Two cross members under a 3 mm steel worktop carry a vacuum chamber and the pump that hangs from it; 80 are needed a year. Each spans 528 mm between the front and rear rails of a welded steel frame, whose tube is 32 mm high, and takes two M6 screws that rise through the worktop into the chamber's floor, 80 mm either side of mid-span, with 300 N on each. The screws are fitted from below with washers 12 mm across, and a worktop opening for the pump's flange begins 19 mm from the screws' line.

Each screw's 300 N acts 184 mm from the nearer end, so the bending moment is 55 N·m. I use the rails' own height: square tube, 32 × 32 × 2 mm in S235, sawn to 528 mm and welded between them, with its top flush under the worktop. Half its width is 16 mm, which leaves 3 mm to the edge of the opening.

Screws through the full height would squeeze the tube and need to be long. Instead the upper wall has a 6.6 mm clearance hole, and the lower wall a 14 mm hole in line with it. Screw head and 12 mm washer pass through the lower hole and bear on the inside of the upper wall, so a short screw does.

The holes weaken the tube where the moment is greatest. With both taken off, the section modulus is about 1,460 mm³, and the stress is 55,200 / 1,460 = 38 MPa, far below the steel's 235.

The part in build123d (millimetres):

```python
"""Chamber bearer."""

from build123d import *

UP = (0, 0, 1)
RIGHT = (1, 0, 0)
BACK = (0, 1, 0)
ORIGIN, SIDES, CUT = (0, 0, 0), (-1, 1), Mode.SUBTRACT
CLEAR = {3: 3.4, 4: 4.5, 5: 5.5, 6: 6.6, 8: 9}
DEPTH = 600
POST = 40
TUBE_WALL = 2
TUBE_R = 3
RAIL = 32
POST_Y = (DEPTH - POST) / 2
FOOT_SCREW_Y = 80


def at(point, z=UP, x=None):
    """A place with its z along a direction."""
    return Location(Plane(origin=point, z_dir=z, x_dir=x or (BACK if abs(Vector(z).X) > 0.999 else RIGHT)))


def raised(sketch, z0, z1, on=None, mode=Mode.ADD):
    """Extrudes a sketch from z0 to z1 of a place."""
    plane = Plane(on or Location()).offset(z0)
    extrude(plane * sketch, amount=z1 - z0, dir=plane.z_dir, mode=mode)


def boss(d, z0, z1, points=((0, 0),), on=None, mode=Mode.ADD):
    with BuildSketch() as s:
        with Locations(*points):
            Circle(d / 2)
    raised(s.sketch, z0, z1, on, mode)


def holes(d, z0, z1, points=((0, 0),), on=None):
    boss(d, z0, z1, points, on, CUT)


def outline(points):
    """A polygon; a third number rounds that corner."""
    with BuildSketch() as s:
        Polygon(*[p[:2] for p in points], align=None)
        for p in points:
            if len(p) > 2:
                fillet(s.vertices().sort_by_distance((*p[:2], 0))[0], p[2])
    return s.sketch


def box_tube(w, h, length, mitred=False):
    """Box tube along x, w across and h high; mitres shorten the +y side."""
    with BuildSketch() as s:
        RectangleRounded(w, h, TUBE_R)
        RectangleRounded(w - 2 * TUBE_WALL, h - 2 * TUBE_WALL, TUBE_R - TUBE_WALL, mode=CUT)
    raised(s.sketch, -length / 2, length / 2, at(ORIGIN, RIGHT))
    for k in SIDES if mitred else ():
        raised(outline([(k * (length / 2 + 1), -w / 2 - 1), (k * (length / 2 + 1), w / 2 + 1), (k * (length / 2 - w - 1), w / 2 + 1)]), -h, h, mode=CUT)


def bearer(*screws):
    box_tube(RAIL, RAIL, 2 * POST_Y - RAIL)
    for d, side in ((CLEAR[6], RAIL), (14, -RAIL)):  # the screw's head passes the lower wall
        holes(d, *sorted((0, side)), [(y, 0) for y in screws])


with BuildPart() as p:
    bearer(-FOOT_SCREW_Y, FOOT_SCREW_Y)

result = p.part
```
